- Fixes a removable landing leg under a drone's lower frame plate.
- Datum: where the leg's axis meets the plate's underside. x points outboard.
- Leg: tube of 15.8 mm outside, leaning outward 17 degrees going down. Its top end is 4 mm along the axis from the datum, with a 3 mm cross hole 7 mm further down, drilled in the plane of the lean.
- Four M3 screws pass up through the plate at x = 1.5 and 8.5, y = ±19.
- A battery cage's wall stands inboard, its outer face at x = -6.2. Round the leg it has a notch 21 mm wide at the plate, narrowing to 8 mm at 17 mm down.
- Worst landing: 228 N upward at the foot, 89 mm outboard.
- 1,000 a year; outdoors, dry.

The landing makes about 19 N m at the socket's mouth. The leg sits 19 mm deep, so with the couple acting over two thirds of that, each end of the seat takes about 1.5 kN. That calls for metal, and I mill it from 6061.

The sleeve is 19 mm across with a 15.84 mm bore, which leaves a wall of almost 1.6 mm and passes the cage's notch. The bore steps down to 13 mm where the leg ends, and this step takes the upward push.

A flange 46 mm long lies flat on the plate and stays about 1 mm clear of the wall. It thins to 4 mm toes at both ends, where the four screws sit beside the sleeve.

A 3 mm spring pin through sleeve and leg keeps the leg from turning or dropping out. Below it, a 1 mm slit with an M2.5 pinch screw takes up the play, and the leg still comes off with hand tools.

The slit takes a 32 mm saw. The centre of a 25 mm saw would run only 3 mm off the lug's face, and such a saw's bore alone is 8 mm across. The larger saw leaves 6.5 mm for the arbor's radius. Its full depth ends at z = -20.5, so that it passes just under the toes.

The part in CadQuery (millimetres):

```python
"""Leg socket. z runs up the leg; the origin is where its axis meets the bottom plate."""

import math
import cadquery as cq


def corners(x, y):
    return [(x, y), (-x, y), (-x, -y), (x, -y)]


M25_CLEAR = 2.9
M3_CLEAR = 3.4
LEAD_IN, MILL_R = 0.3, 3.2
TUBE_PLAY = 0.04
TUBE_GRIND = 0.2  # arm and leg tubes are centreless ground this much under their drawn diameter
SLIT_W = 1
LEAN = 17
LEG_STOCK = 16
LEG_D = LEG_STOCK - TUBE_GRIND
LEG_PIN_D = 3
LEG_PIN_L = 20
LEG_PIN_END = 7
LEG_SOCKET_D, LEG_SOCKET_L, LEG_DEPTH, LEG_STOP_D = 19, 23, 19, 13
LEG_LUG, LEG_PINCH, LEG_SLIT_END, LEG_SLIT_INNER, LEG_SAW_D = (10, 15.5), (12.4, -19), -20.5, 6, 32
FLANGE_X, FLANGE_L, FLANGE_T, FLANGE_R, TOE_Y, TOE_T = (-LEG_LUG[0] / 2, 11.5), 46, 8, 2, 16, 4  # its two toes take the screws
BRACE_X, BRACE_Y, BRACE_PITCH = 5, 19, 7  # middle of each pair of screws, from the origin along the plate, and the pair's pitch; a brace above the plate takes each pair
LEG_SCREWS = [(BRACE_X + x, y) for x, y in corners(BRACE_PITCH / 2, BRACE_Y)]
LEG_SEAT = LEG_D + TUBE_PLAY
SOCKET_PIN_Z = LEG_DEPTH - LEG_SOCKET_L - LEG_PIN_END


def spun(profile):
    """A body of revolution about z, from its (radius, z) outline."""
    return cq.Workplane("XZ").polyline(profile).close().revolve(360, (0, 0, 0), (0, 1, 0))


def barrel(radius, bottom, height):
    """A round about z, with its seam toward +y, the lug's side."""
    plane = cq.Plane(origin=(0, 0, bottom), xDir=(0, 1, 0), normal=(0, 0, 1))
    return cq.Workplane(plane).circle(radius).extrude(height)


def collar(radius, width, reach, bottom, height):
    """A round with a lug toward +y for the pinch screw."""
    lug = (
        cq.Workplane("XY", origin=(0, 0, bottom))
        .rect(width, reach, centered=(True, False))
        .extrude(height)
    )
    return (
        barrel(radius, bottom, height)
        .union(lug)
        .edges("|Z").filter(lambda e: 1 < e.Center().y < radius)
        .fillet(MILL_R)
    )


def leg_flange():
    return (
        cq.Workplane("XY", origin=(0, 0, -FLANGE_T))
        .moveTo(sum(FLANGE_X) / 2, 0)
        .rect(FLANGE_X[1] - FLANGE_X[0], FLANGE_L)
        .extrude(2 * FLANGE_T)
        .edges("|Z").fillet(FLANGE_R)
        .union(barrel(LEG_SOCKET_D / 2, -FLANGE_T, 2 * FLANGE_T))
        .edges("|Z")
        .filter(lambda e: abs(e.Center().x - FLANGE_X[0]) < 0.01 and abs(e.Center().y) < LEG_SOCKET_D / 2)
        .fillet(MILL_R)
    )


def leg_slit():
    """In the plane of y (across) and z; the saw comes from +y, the lug's side."""
    start, end = -LEG_SOCKET_L - 1, LEG_SLIT_END
    return (
        cq.Workplane("YZ", origin=(-SLIT_W / 2, 0, 0))
        .center(LEG_SLIT_INNER + LEG_SAW_D / 2, (start + end) / 2)
        .slot2D(end - start + LEG_SAW_D, LEG_SAW_D, 90)
        .extrude(SLIT_W)
    )


def cross_hole(diameter, y, z, start, length):
    """A cylinder along +x from start."""
    return cq.Workplane("YZ", origin=(start, y, z)).circle(diameter / 2).extrude(length)


lean = math.radians(LEAN)
level = cq.Workplane(
    cq.Plane(
        origin=(0, 0, 0),
        xDir=(math.cos(lean), 0, -math.sin(lean)),
        normal=(math.sin(lean), 0, math.cos(lean)),
    )
)
mouth, stop, seat = -LEG_SOCKET_L, LEG_DEPTH - LEG_SOCKET_L, LEG_SEAT / 2

bore = spun([
    (0, mouth),
    (seat + LEAD_IN, mouth),
    (seat, mouth + LEAD_IN),
    (seat, stop),
    (LEG_STOP_D / 2, stop),
    (LEG_STOP_D / 2, FLANGE_T),
    (0, FLANGE_T),
])
above = level.rect(2 * FLANGE_L, 2 * FLANGE_L).extrude(4 * FLANGE_T)
toes = (
    level.workplane(offset=-TOE_T)
    .pushPoints([(0, side * (TOE_Y + FLANGE_T)) for side in (1, -1)])
    .rect(FLANGE_L, 2 * FLANGE_T)
    .extrude(-FLANGE_T)
)
screws = level.pushPoints(LEG_SCREWS).circle(M3_CLEAR / 2).extrude(-TOE_T)

result = (
    leg_flange()
    .union(collar(LEG_SOCKET_D / 2, *LEG_LUG, mouth, LEG_SOCKET_L - FLANGE_T))
    .cut(above)
    .cut(bore)
    .cut(leg_slit())
    .cut(cross_hole(2.5, *LEG_PINCH, -LEG_LUG[0] / 2, LEG_LUG[0]))
    .cut(cross_hole(M25_CLEAR, *LEG_PINCH, 0, LEG_LUG[0]))
    .cut(cross_hole(LEG_PIN_D, 0, SOCKET_PIN_Z, -LEG_PIN_L / 2, LEG_PIN_L))
    .cut(toes)
    .cut(screws)
)
```
